Front half of the case inside an eight-channel pipette head. Datum: swivel axis at the resting ejector bar's underside; x along the row, y back, z up.

- Eight cylinders, 9 mm pitch, inserted from behind: Ø6.8, narrowing to Ø6.54 at their tops, z 26.5. Flanges Ø8.4 rest at z 10.5. Each rises 1 mm to a stop that leaves its Ø5 bore open.
- Their springs: Ø8.6, wire 0.8, z 12 to 23.5, up to 10.6 N each.
- Rear cover: joint y 3.48; M2 screws x ±38.5, z 34.
- Stem: Ø14, flats y ±3.48, z 57 to 62.5; M2 screws x ±4.5, z 59.3.
- Two shroud springs: Ø4.8, x ±26, y −2.2, standing at z 57.5.
- Moving piston bar: x ±35, y −4.5, z 29 to 52.3; within x ±20.5 it rises to 55.8, and its middle, x ±8, y −3, to 57. Its underside reaches only y −2.3 and lands on the rear cover.
- Ejector bar stops against z 9.

Room: y −6.5, stem screws −12; x ±37.7, cover screws ±42.

One cylinder may take 25 N upward. Autoclaved at 121 °C. 5,000 yearly.

Repeated steam and ribs that must stay true call for PPS-GF40, moulded with every slot open toward the rear. This half reaches 3.48 mm behind the cylinders' axes, so each cylinder can be laid in with its spring and stays there until the cover goes on.

Two rows of slots guide the cylinders, 6.96 mm wide in the floor and 6.76 mm in the rib at z 23.5. The narrower one suits the cylinder's taper, so both leave about 0.08 mm a side. The webs between the upper slots carry the springs. At their narrowest, half a spring's 10.6 N acts 2.5 mm out on 2.24 × 1.4²/6 = 0.73 mm³, giving 18 MPa. A second rib, at z 27.5, stops the cylinders after 1 mm; it ends at y −2.55, just outside the Ø5 bore.

Between stem and front face there is only 2.8 mm, too little for 4 mm threaded inserts. Two bosses therefore stand 3.2 mm out of the front. Wells in the roof hold the shroud's springs.

The part in build123d (millimetres):

```python
"""Case. The deep front holds each cylinder with its spring in an open slot; the cover at the back closes the slots."""

from build123d import *

DRAFT, FINE = 1, 0.5  # degrees: usual, and on faces that others rest on
FRONT, BACK = -1, 1
PLAY = 0.2
CHANNELS, PITCH = 8, 9
ROW = [(k - (CHANNELS - 1) / 2) * PITCH for k in range(CHANNELS)]
CYLINDER = 6.8
CYLINDER_PLAY = 0.16
WALL = 1.5
CASE_WIDTH, CASE_DEPTH, CASE_LOW, CASE_TOP = 75, 6.3, 9, 62.5  # the case and all inside it
CASE_SPLIT = (CYLINDER + CYLINDER_PLAY) / 2
CASE_SCREWS, STEM_SCREWS, CASE_BOSS = [(-38.5, 34), (38.5, 34)], [(-4.5, 59.3), (4.5, 59.3)], 6
FLANGE_Z, SPRING_RIB, STOP_RIB, STOP_Y = CASE_LOW + WALL, 23.5, 27.5, 2.55
WELLS = (-26, 26)
WELL = 5.2
WELL_FLOOR = 57.5
WELL_Y = WALL - CASE_DEPTH + WELL / 2
STEM = 14
ROOF_NOTCHES = [(0, STEM + PLAY, -CASE_SPLIT), *[(x, WELL, WALL - CASE_DEPTH) for x in WELLS]]  # middle, width, y of the floor


def pull(start, end, taper=DRAFT, both=False, mode=Mode.ADD):
    """Extrudes the last front-view sketch from y = start to y = end; its walls lean in by the draft."""
    plain = extrude(amount=start - end, mode=Mode.PRIVATE).moved(Pos(Y=start)).solids()
    neutral = Plane((0, start, 0), z_dir=(0, end - start, 0))
    drafted = [s.draft(s.faces().filter_by(Plane.XZ, reverse=True), neutral, taper) for s in plain]
    add(drafted + [s.mirror(neutral) for s in drafted if both], mode=mode)


def span(width, low, top, x=0):
    """A front-view rectangle between two heights."""
    with Locations((x, (low + top) / 2)):
        Rectangle(width, top - low)


def spots(places, diameter):
    """Circles of one size."""
    with Locations(*places):
        Circle(diameter / 2)


side = FRONT

inner, floor = CASE_WIDTH - 2 * WALL, side * (CASE_DEPTH - WALL)
root, upper_slot = floor + side * 0.5, CASE_SPLIT - 0.1  # the cylinder's draft makes it slimmer at the upper rib
with BuildPart() as case:
    with BuildSketch(Plane.XZ) as outline:
        span(CASE_WIDTH, CASE_LOW, CASE_TOP)
        fillet(outline.vertices().group_by(Axis.Y)[-1], WALL)
        spots(CASE_SCREWS, CASE_BOSS)
    pull(CASE_SPLIT, side * CASE_DEPTH, FINE)
    with BuildSketch(Plane.XZ):
        span(inner, FLANGE_Z - 0.04, CASE_TOP - WALL)
        with Locations(*CASE_SCREWS):
            Circle(CASE_BOSS / 2, mode=Mode.SUBTRACT)
    pull(CASE_SPLIT, floor, FINE, mode=Mode.SUBTRACT)
    # seat of the cylinders' springs; stop for the rising cylinders (the falling piston bar lands on the cover's rib only)
    for z, edge in ((SPRING_RIB, upper_slot if side == BACK else upper_slot - PLAY), (STOP_RIB, side * STOP_Y)):
        with BuildSketch(Plane.XZ):
            span(inner - side * WALL - 1, z, z + WALL)
        pull(root, edge, FINE)
    with BuildSketch(Plane.XZ):  # bosses that clamp the stem's foot
        spots(STEM_SCREWS, CASE_BOSS)
    pull(root, side * CASE_SPLIT, FINE)
    if side == FRONT:
        with BuildSketch(Plane.XZ):
            spots(STEM_SCREWS, CASE_BOSS)
        pull(root, -CASE_SPLIT - 6, FINE)
        with BuildSketch(Plane.XZ):  # wells for the shroud's springs, and the notch for the stem
            for x in WELLS:
                span(WELL + 2 * WALL, WELL_FLOOR - WALL, CASE_TOP - 0.5, x)
        pull(root, CASE_SPLIT, FINE)
        for x, width, depth in ROOF_NOTCHES:
            with BuildSketch(Plane.XZ):
                span(width, WELL_FLOOR, CASE_TOP + 1, x)
            pull(depth, CASE_DEPTH, -FINE, mode=Mode.SUBTRACT)
        for z, radius in ((CASE_LOW, CASE_SPLIT), (SPRING_RIB, upper_slot)):
            with BuildSketch(Plane.XY.offset(z - PLAY)):
                with Locations(*[(x, 2) for x in ROW]):
                    SlotCenterToCenter(4, 2 * radius, rotation=90)
            extrude(amount=WALL + 2 * PLAY, mode=Mode.SUBTRACT)
    for places, end in ((CASE_SCREWS, WALL - CASE_DEPTH), (STEM_SCREWS, -CASE_SPLIT - 5)):
        with BuildSketch(Plane.XZ.offset(-end)):  # for M2 inserts and screws
            spots(places, 3 if side == FRONT else 2.2)
        extrude(amount=-20, mode=Mode.SUBTRACT)
    if side == BACK:
        with BuildSketch(Plane.XZ):  # fingers that close the wells
            for x in WELLS:
                span(1.2, WELL_FLOOR + 0.5, CASE_TOP - 0.5, x)
        pull(root, WELL_Y + WELL / 2, FINE)

result = case.part
```
